One bracket is to serve three joints in a pool's side frame: post to ground beam, brace to ground beam, and brace to post. In each it sits inside the end of a 90 mm wide column with 1.5 mm walls, so 87 mm is free between the flanks.

Take the seat as datum. The column's flanks have 9 mm holes 36 mm above it. The post uses two a side, 26 mm apart; the brace uses one a side and leaves at 41° to the ground, with the inside of its web 43.5 mm from that hole's centre. The beam has four 6.2 mm holes, 56 mm across by 48 mm along. The post's face has two 9 mm holes 52 mm apart. Along the seat, the post's flank holes lie evenly about the middle of the beam's four; the brace's lie 13 mm from that middle toward the post at its foot, and 13 mm below the post's face holes at its top.

The brace pushes with up to 10.5 kN. The post is open toward the pool's wall, 3.5 mm behind it, and the brace is open underneath; once the wall is up, only the post's outside can be reached. Outdoors, wet. 72,000 a year.

Once the wall is up, nobody can hold a nut inside the post, so the bracket carries the threads. It is a U stamped from 3 mm galvanised steel, 86.5 mm wide, which leaves 0.25 mm a side in the column. Each cheek has two M8 holes drawn into collars that stand 2 mm inward, giving 5 mm of thread where plain sheet would give 3.

The holes lie 25 mm from either end of the 76 mm length, so the same piece works at the brace's top and, turned round, at its foot. The base carries both hole patterns, four for rivets and two for bolts.

The cheeks are 54 mm high with their corners rounded to 22 mm. At the brace's top, a square corner would reach 50 mm from the bolt toward the web, which is only 43.5 mm away; the rounded one stops at 41 mm. At this volume a progressive die pierces, draws, taps and bends it.

The part in FreeCAD (millimetres):

```python
"""Bracket."""

import FreeCAD as App
import Part
from FreeCAD import Vector

M8_CLEAR = 9
PLAY = 0.25  # a side, of the bracket within its column
POST_T = 1.5
POST_W = 90
BRACKET_T = 3
BRACKET_W = POST_W - 2 * (POST_T + PLAY)
BRACKET_L = 76
CHEEK_H, CHEEK_R, CHEEK_HOLES, CHEEK_HOLE_Z, CHEEK_THREAD, COLLAR_H = 54, 22, (25, 51), 36, 8, 2
POST_BOLTS = [(x, BRACKET_L / 2) for x in (-26, 26)]
RIVETS = [(x, y) for x in (-28, 28) for y in (14, 62)]
RIVET_HOLE = 6.2

X, Y = Vector(1, 0, 0), Vector(0, 1, 0)


def edges_at(shape, direction, z):
    """The edges of the shape that run along the direction at height z."""
    return [
        e
        for e in shape.Edges
        if all(abs(v.Z - z) < 1e-5 for v in e.Vertexes)
        and abs(e.tangentAt(e.FirstParameter).dot(direction)) > 0.999
    ]


inside_w = BRACKET_W - 2 * BRACKET_T
inside = Part.makeBox(inside_w, BRACKET_L, CHEEK_H - BRACKET_T, Vector(-inside_w / 2, 0, BRACKET_T))
inside = inside.makeFillet(BRACKET_T, edges_at(inside, Y, BRACKET_T))

bracket = Part.makeBox(BRACKET_W, BRACKET_L, CHEEK_H, Vector(-BRACKET_W / 2, 0, 0))
bracket = bracket.makeFillet(2 * BRACKET_T, edges_at(bracket, Y, 0))
bracket = bracket.cut(inside)
bracket = bracket.makeFillet(CHEEK_R, edges_at(bracket, X, CHEEK_H))

cheek_points = [(y, CHEEK_HOLE_Z) for y in CHEEK_HOLES]
collar_x = BRACKET_W / 2 - BRACKET_T - COLLAR_H
collars = [
    Part.makeCylinder((CHEEK_THREAD + BRACKET_T) / 2, 2 * COLLAR_H, Vector(collar_x, y, z), X)
    for y, z in cheek_points
]
collars += [collar.mirror(Vector(0, 0, 0), X) for collar in collars]
cheek_holes = [
    Part.makeCylinder(CHEEK_THREAD / 2, 2 * BRACKET_W, Vector(-BRACKET_W, y, z), X) for y, z in cheek_points
]
bolt_holes = [Part.makeCylinder(M8_CLEAR / 2, BRACKET_T, Vector(x, y, 0)) for x, y in POST_BOLTS]
rivet_holes = [Part.makeCylinder(RIVET_HOLE / 2, BRACKET_T, Vector(x, y, 0)) for x, y in RIVETS]

result = bracket.multiFuse(collars).cut(cheek_holes + bolt_holes + rivet_holes).removeSplitter()
Part.show(result)
```
